- Carries a roller that clicks over a lobed wheel in a rotary switch, and passes a spring's force to it.
- Moves radially, 2.1 mm outward from rest. All radii are from the wheel's axis.
- Roller: 2.6 mm across and 5.4 mm long, with 1.2 mm axle ends, 7.9 mm over all. Its axis rests at 7.27 mm.
- Wheel: 5.4 mm wide, lobes up to 8.1 mm radius.
- Spring: 7.6 mm across, 7.73 mm long at rest; its outer end stands at 17.6 mm.
- Channel: 10.3 mm wide from 6.8 mm outward, 8.4 mm deep along the wheel's axis, closed at 16.9 mm except for the spring's seat.
- Load: up to 25 N from the roller, of which 15 N is sideways.
- About 73,000 clicks, greased.
- 200,000 a year.

With 15 N of the roller's push going sideways, friction in the channel is the main concern. Acetal slides well, and injection moulding forms both forks in one shot.

The body is 10 x 8.1 mm, which leaves 0.3 mm of play each way. It reaches from 1 mm inside the roller's axis to 7 mm outside it. The axis lies 0.47 mm within the channel even at rest, so the side load acts between the guides.

- Inward, a 5.7 mm slot clears the wheel and leaves two 1.2 mm cheeks. The axle lies in open slots, so the roller simply drops in, and the wheel keeps it there. Each end bears over 1.1 mm, so the pressure is 25 / (2 x 1.2 x 1.1) = 9.5 MPa.
- Outward, two wings flank the spring and lengthen the guided faces. At full lift they stop 0.5 mm short of the channel's end.
- The web between spring and roller is 1.1 mm thick.

CAD program (build123d, mm):

```python
"""Detent slider."""

from build123d import *

DRAFT = 0.7
GUIDE_DRAFT = 0.5
RUN = 0.3
PLAY = 0.2
SLIP = 0.1
ROUND = 0.4  # moulded corners
DRUM_L = 10.5
DRUM_FLOOR = 2.1
DRUM_ROOM = DRUM_L - DRUM_FLOOR
WHEEL_W = 5.4
ROLLER_D = 2.6
AXLE_D = 1.2
SLIDER_W, SLIDER_T, SLIDER_SKIRT, SLIDER_SEAT, SLIDER_TOP = 10, DRUM_ROOM - RUN, 1, 2.6, 7  # heights from the roller's axis
DETENT_SPRING_D = 7.6


def drafted(sketch, height, angle=DRAFT):
    """A level sketch extruded up or down, its sides leaning in."""
    prisms = [Solid.extrude(face, (0, 0, height)) for face in sketch.faces()]
    foot = Plane(sketch.faces()[0].center(), z_dir=(0, 0, height))
    return [prism.draft([f for f in prism.faces() if abs(f.normal_at().Z) < 0.5], foot, angle) for prism in prisms]


with BuildSketch(Plane.XY.offset(SLIDER_SEAT)) as outline:
    RectangleRounded(SLIDER_W, SLIDER_T, ROUND)
with BuildSketch(Plane.XY.offset(SLIDER_SEAT)) as for_spring:
    Rectangle(DETENT_SPRING_D + PLAY, 2 * SLIDER_T)
with BuildSketch(Plane.XY.offset(ROLLER_D / 2 + PLAY)) as for_wheel:
    Rectangle(2 * SLIDER_W, WHEEL_W + RUN)
with BuildPart() as slider:
    add(drafted(outline.sketch, SLIDER_TOP - SLIDER_SEAT, GUIDE_DRAFT) + drafted(outline.sketch, -SLIDER_SEAT - SLIDER_SKIRT, GUIDE_DRAFT))
    add(drafted(for_spring.sketch, SLIDER_TOP, -DRAFT) + drafted(for_wheel.sketch, -SLIDER_TOP, -DRAFT), mode=Mode.SUBTRACT)
    with BuildSketch(Plane.XZ):
        with Locations((0, -SLIDER_SKIRT - SLIP / 2)):
            SlotCenterToCenter(2 * SLIDER_SKIRT, AXLE_D + SLIP, rotation=90)
    extrude(amount=SLIDER_T, both=True, mode=Mode.SUBTRACT)

result = slider.part
```
